A 27 MHz toy receiver needs an aerial that stays hidden inside the plastic body and keeps its shape, so that the receiver's tuning doesn't drift. It is soldered into a 1.0 mm hole in the circuit board; take the hole's lower end as datum, in mm, x forward, y left and z up. The board is 1.6 thick, reaches 40.5 forward of the hole, and carries parts up to 10 high. The hull offers four upright forks with slots 1.0 wide, 2.4 deep and open at the top, and floors at z 5.0. Two stand on the left at y 14.8 and two on the right at y -46.8, at x 7.1 and 35.7 on each side. The aerial is fitted to the board first, then both are lowered into the hull. It bears only its own weight and the shock of a fall. One goes into each of 100,000 toys a year.

A loose flexible lead would lie differently in every toy, and each position would shift the tuning. So I use stiff wire: 0.8 mm brass, which solders easily, holds its bends, and drops into the 1.0 mm hole and slots with 0.2 mm to spare.

The wire rises from the board, turns left to the first pair of forks, runs forward through them, crosses in front of the board and comes back through the right-hand pair. The crossing lies at x 44, 3.5 mm ahead of the board's edge, because a wire at fork height would hit the parts on the board. It ends about 7.6 mm behind the last fork.

This takes four right-angle bends of 2 mm radius and gives about 168 mm of wire. That is very short for 27 MHz, so the reach has to be tested. Beyond the first rise the wire lies in one level plane, so it settles into all four forks as the board goes down.

Without glue, nothing keeps it there in a fall. Only one end is soldered, and with the toy upside down the free end sags by about 0.5 mm under its own weight, so a shock of 5 g lifts it out of the 2.4 mm deep slots. A landing on the roof gives far more, and the wire may come to rest beside a slot and shift the tuning. So I have a drop of hot-melt glue put into each fork, which fills the 1.6 mm of slot above the wire. This is done once the board is screwed down and before the receiver is tuned, so that the tuning allows for the glue and for the wire's final place. It takes four drops a toy, and they have to be picked out before a board can be changed.

CAD program (FreeCAD, mm):

```python
"""Aerial. A wire loop that is soldered into the board and lies in four forks of the hull.
A drop of hot-melt glue over the wire in each fork holds it down.
The origin is that of the whole toy: the lower end of the board's hole lies at (-35.5, 16, 36.2)."""

import math
import FreeCAD as App
import Part
from FreeCAD import Vector

BOTTOM = 8.5
WALL = 1.6
FLOOR = BOTTOM + WALL
CELL_Z = FLOOR + 9.8
BAY_TOP = CELL_Z + 7.6
BOARD_X = -21
BOARD_Z = BAY_TOP + 8.7
AERIAL_D, AERIAL_BEND, AERIAL_PAD, AERIAL_Y, AERIAL_Z = 0.8, 2, (-14.5, 16), 30.8, 41.6
AERIAL_PATH = [(BOARD_X + AERIAL_PAD[0], AERIAL_PAD[1], BOARD_Z - 1), (BOARD_X + AERIAL_PAD[0], AERIAL_PAD[1], AERIAL_Z),
               (BOARD_X + AERIAL_PAD[0], AERIAL_Y, AERIAL_Z), (8.5, AERIAL_Y, AERIAL_Z), (8.5, -AERIAL_Y, AERIAL_Z), (-36, -AERIAL_Y, AERIAL_Z)]
points = [Vector(*p) for p in AERIAL_PATH]
r = AERIAL_D / 2
bend = AERIAL_BEND

# Straight runs joined by quarter-circle bends; every corner is square
edges = []
start = points[0]
for before, corner, after in zip(points, points[1:], points[2:]):
    u = (corner - before).normalize()
    v = (after - corner).normalize()
    arc_start = corner - u * bend
    arc_end = corner + v * bend
    arc_mid = corner + (v - u) * (bend * (1 - math.sqrt(0.5)))
    edges.append(Part.LineSegment(start, arc_start).toShape())
    edges.append(Part.Arc(arc_start, arc_mid, arc_end).toShape())
    start = arc_end
edges.append(Part.LineSegment(start, points[-1]).toShape())
path = Part.Wire(edges)

profile = Part.Wire([Part.makeCircle(r, points[0], points[1] - points[0])])
result = path.makePipeShell([profile], True, False)
Part.show(result)
```
